A quadcopter's lid is held by one hinge and, opposite it, one over-centre latch, which together can spare about 10 N, beyond the latch's own preload, to squeeze the seal that keeps rain out of the battery bay. The seal sits on the hull's flat rim around an opening of 140 mm radius with a flat 126 mm from the axis and 30 mm corners, and the shut lid presents a flat face 4 mm above the rim, from 1 to 10.5 mm outside the opening's edge; the hinge leaf begins 10 mm outside the flat. The moulded rim may stray from flat by 2 mm, the latch needs firm resistance beneath it to stay past centre, and sun and weather reach the seal, of which 300 are needed each year.

Ten newtons round some 870 mm is very little. A solid or foam strip that also bridges 2 mm of unevenness would need far more, so the seal has to bend and not be crushed.

I mould a V in soft EPDM, which stands weather. Its foot is 5 mm wide and 1 mm thick, starting 0.5 mm from the opening's edge. From it a lip about 1 mm thick leans outward to a free height of 6.6 mm. The lid folds it to 4 mm; the 2.6 mm of travel covers the uneven rim. The V opens toward the weather.

The ring is moulded closed, so it has no joint to leak. At the latch, a solid block 12 mm long and 5 mm high is squeezed by 1 mm and keeps the latch tight.

The part in CadQuery (millimetres):

```python
"""Lid gasket."""

import math

import cadquery as cq

BAY_R, BAY_FLAT, BAY_CORNER = 140, 126, 30  # the flat leads the gasket past the hinge
GASKET, GASKET_T, GASKET_LIP = (0.5, 5.5), 1, (6, 6.6, 1.3)  # foot, from the bay's edge, and its thickness; the lip's reach, free height and level width
GASKET_BUFFER = (5, 12, 5)  # a solid length under the latch keeps the toggle tight


def bay(grow=0, z=0):
    """The outline of the bay's opening, set out by a distance"""
    radius, flat = BAY_R + grow, BAY_FLAT + grow
    # the corners' centres stay put as the outline grows
    reach, x = BAY_R - BAY_CORNER, BAY_CORNER - BAY_FLAT
    y = math.sqrt(reach**2 - x**2)
    tx, ty = radius * x / reach, radius * y / reach
    return (
        cq.Workplane("XY", origin=(0, 0, z))
        .moveTo(-flat, y)
        .lineTo(-flat, -y)
        .tangentArcPoint((tx, -ty), relative=False)
        .threePointArc((radius, 0), (tx, ty))
        .tangentArcPoint((-flat, y), relative=False)
        .close()
    )


def gasket_cone(inset=0):
    """What the lip's lower face encloses, set in by a level distance."""
    reach, height, width = GASKET_LIP
    root = bay(GASKET[0] + width - inset, GASKET_T)
    tip = bay(reach - inset, height)
    return cq.Workplane(obj=cq.Solid.makeLoft([root.val(), tip.val()], True))


(inner, outer), lip, hollow = map(bay, GASKET), gasket_cone(), gasket_cone(GASKET_LIP[2])
buffer = cq.Workplane("XY", origin=(BAY_R + GASKET[0] + 0.5, 0, 0)).box(
    *GASKET_BUFFER, centered=(False, True, False)
)
gasket = (
    lip.cut(hollow)
    .union(outer.extrude(GASKET_T))
    .cut(inner.extrude(GASKET_T))
    .union(buffer)
)

result = gasket
```
